This arm carries the left drive wheel and front castor of a delivery robot and rocks 10 degrees each way on a 16 mm cross shaft. Coordinates are x from the robot's middle, y rearward from the shaft, and height above the shaft's centre.

- Shaft: room from x 10 to 116 for the arm and two plain bushes, 18 mm outside, 9 mm long, whose 1 mm flanges lie on its outer faces.
- Castor: 60 mm square plate, M6 on a 48 mm square, centred at 63/−59, top face at height 30.5.
- Wheel: its axle is clamped in a block 30 × 45 mm, centred at 103/63, top face also at 30.5, with M5 screws on 17 × 30 mm and two 4 mm pins at 17 mm before and behind its middle.
- Spring plunger, 16 mm nose, pressing down at 100/100 with 68 N.
- Rubber stop from below at 74/29.

The tyre pushes up with 168 N at 160/63, and much harder on sills. Its motor drives and brakes with up to 12 N m, which is 145 N along the floor, 69.5 mm below the shaft's centre. 3,000 a year, indoors.

Castor and axle block share one height, so a single flat plate can carry both, with two ears folded down to the shaft. I cut it by laser from 8 mm mild steel, fold it and zinc-plate it. A casting would need a tool and machined faces.

The ears stand 103.2 mm apart over their outer faces, nearly all the room there is. The tyre pushes 45 mm outside the outer ear, and a wide stance keeps the bush loads down. The bush seats are reamed in line after folding.

Eight millimetres give M6 and M5 full threads without nuts. The weakest place is a neck about 24 mm wide between ear and tail. The tyre acts 63 mm to its side: 168 × 63 / (0.27 × 24 × 8²) = 26 MPa of shear. Bending adds up to 168 × 60 × 6 / (24 × 8²) = 39 MPa. Sills multiply that, so a 6 mm radius relieves the corner beside the ear. Hard braking drags the tyre back with 145 N, 104 mm below the plate's middle and 80 mm beside the neck's. That adds up to 145 × 104 × 6 / (24 × 8²) = 59 MPa of bending, and 145 × 80 × 6 / (8 × 24²) = 15 MPa in the plate's plane: 113 MPa in all on a level floor, against 235 at yield.

The model, in FreeCAD:

```python
"""Left bogie arm. Two ears, folded down, turn on the shaft. The castor hangs under its nose, the axle under its tail; its underside is z = 0.
Here y runs from the robot's middle, so the shaft's centre lies at y = -108, z = -30.5."""

import math

import FreeCAD as App
import Part
from FreeCAD import Vector


def grid(dx, dy, at=(0, 0)):
    return [(at[0] + i * dx / 2, at[1] + j * dy / 2) for j in (-1, 1) for i in (1, -1)]


CHASSIS_Z = 82
PIVOT_X, PIVOT_Y = 124, -108  # the front pillars stand over the ends of the bogies' shaft
PIN_D = 4
TRACK = 320
AXLE_Y = -45
AXLE_SHOULDER = 42
FRONT_CASTOR = (75, 100)
CASTOR_PLATE = 60
CASTOR_HOLES = 48
BOGIE_X, BOGIE_Z, BOGIE_T, BOGIE_BEND = 63, FRONT_CASTOR[1], 8, 10  # middle between an arm's ears; its underside
CASTOR_Y = -167
CLAMP_SCREWS, CLAMP_PINS = grid(17, 30), [(0, 17), (0, -17)]
CLAMP = (30, 45)
CLAMP_X = TRACK / 2 - AXLE_SHOULDER - CLAMP[0] / 2  # the shoulder of the axle's flats bears on the clamp
BOGIE_TAIL = [(118, -70), (118, -22), (114, 12), (86, 12), (86, -42), (69, -76), (36, -82)]
BOGIE_RELIEF = 6  # radius between the outer ear and the tail, where the tyre's load passes
PIVOT_BLOCK = (16, 45, 25)
PIVOT_Z = CHASSIS_Z - PIVOT_BLOCK[2] / 2  # low, so that pulling doesn't lift the front castors; far enough ahead to bear both brakes
BUSH_D = 18
BUSH_FLANGE = (24, 1)
PIVOT_SPACER = (20, 16.2, 20)
END_PLAY = 0.8
EYE_R, EAR_SPAN = 16, PIVOT_X - PIVOT_BLOCK[0] / 2 - PIVOT_SPACER[2] / 2 - 2 * BUSH_FLANGE[1] - END_PLAY


def shifted(spots, at):
    return [(x + at[0], y + at[1]) for x, y in spots]


def holes(d, spots, reach=10):
    """Holes that reach so far to both sides of the underside."""
    return [Part.makeCylinder(d / 2, 2 * reach, Vector(x, y, -reach)) for x, y in spots]


def rounded(corners):
    """Face within a closed outline of (point, corner radius)."""
    spans = []
    for i, (p, r) in enumerate(corners):
        if not r:
            spans.append((p, None, p))
            continue
        a = (corners[i - 1][0] - p).normalize()
        b = (corners[(i + 1) % len(corners)][0] - p).normalize()
        half = a.getAngle(b) / 2
        reach = r / math.tan(half)
        middle = p + (a + b).normalize() * (r / math.sin(half) - r)
        spans.append((p + a * reach, middle, p + b * reach))
    edges = []
    for i, (start, middle, end) in enumerate(spans):
        if middle is not None:
            edges.append(Part.Arc(start, middle, end).toShape())
        following = spans[(i + 1) % len(spans)][0]
        if end.distanceToPoint(following) > 1e-6:
            edges.append(Part.LineSegment(end, following).toShape())
    return Part.Face(Part.Wire(edges))


FRONT_CASTOR_SCREWS = grid(CASTOR_HOLES, CASTOR_HOLES, (BOGIE_X, CASTOR_Y))
AXLE_SCREWS, SADDLE_PINS = (shifted(spots, (CLAMP_X, AXLE_Y)) for spots in (CLAMP_SCREWS, CLAMP_PINS))

eye, flat = PIVOT_Z - BOGIE_Z, BOGIE_X + EAR_SPAN / 2 - BOGIE_T - BOGIE_BEND
inner, outer, nose = BOGIE_X - CASTOR_PLATE / 2, BOGIE_X + CASTOR_PLATE / 2, CASTOR_Y - CASTOR_PLATE / 2

# folded ears
left, right, bottom = BOGIE_X - EAR_SPAN / 2, BOGIE_X + EAR_SPAN / 2, eye - EYE_R
section = [
    (left, bottom, 0),
    (left, BOGIE_T, BOGIE_BEND + BOGIE_T),
    (right, BOGIE_T, BOGIE_BEND + BOGIE_T),
    (right, bottom, 0),
    (right - BOGIE_T, bottom, 0),
    (right - BOGIE_T, 0, BOGIE_BEND),
    (left + BOGIE_T, 0, BOGIE_BEND),
    (left + BOGIE_T, bottom, 0),
]
ears = rounded([(Vector(x, PIVOT_Y - EYE_R, z), r) for x, z, r in section]).extrude(Vector(0, 2 * EYE_R, 0))
ears = ears.makeFillet(EYE_R - 1, [e for e in ears.Edges
                                   if abs(e.CenterOfMass.z - bottom) < 0.01 and abs(e.Length - BOGIE_T) < 0.01])

# plate, with the round relief behind the outer ear
relief = PIVOT_Y + EYE_R
outline = [
    (inner - 3, nose - 3, 6),
    (outer + 3, nose - 3, 6),
    (outer + 3, PIVOT_Y, 0),
    (flat, PIVOT_Y, 0),
    (flat, relief, 0),
    (flat - BOGIE_RELIEF, relief, BOGIE_RELIEF),
    (flat - BOGIE_RELIEF, relief + 2 * BOGIE_RELIEF, BOGIE_RELIEF),
    (flat, relief + 2 * BOGIE_RELIEF, 0),
    *((x, y, 6) for x, y in BOGIE_TAIL),
    (inner - 3, PIVOT_Y, 0),
]
plate = rounded([(Vector(x, y, 0), r) for x, y, r in outline]).extrude(Vector(0, 0, BOGIE_T))

arm = ears.fuse(plate).removeSplitter()
arm = arm.cut([
    Part.makeCylinder(BUSH_D / 2, 2 * EAR_SPAN, Vector(BOGIE_X - EAR_SPAN, PIVOT_Y, eye), Vector(1, 0, 0)),
    *holes(6, FRONT_CASTOR_SCREWS),
    *holes(5, AXLE_SCREWS),
    *holes(PIN_D, SADDLE_PINS),
])

result = arm
Part.show(result)
```
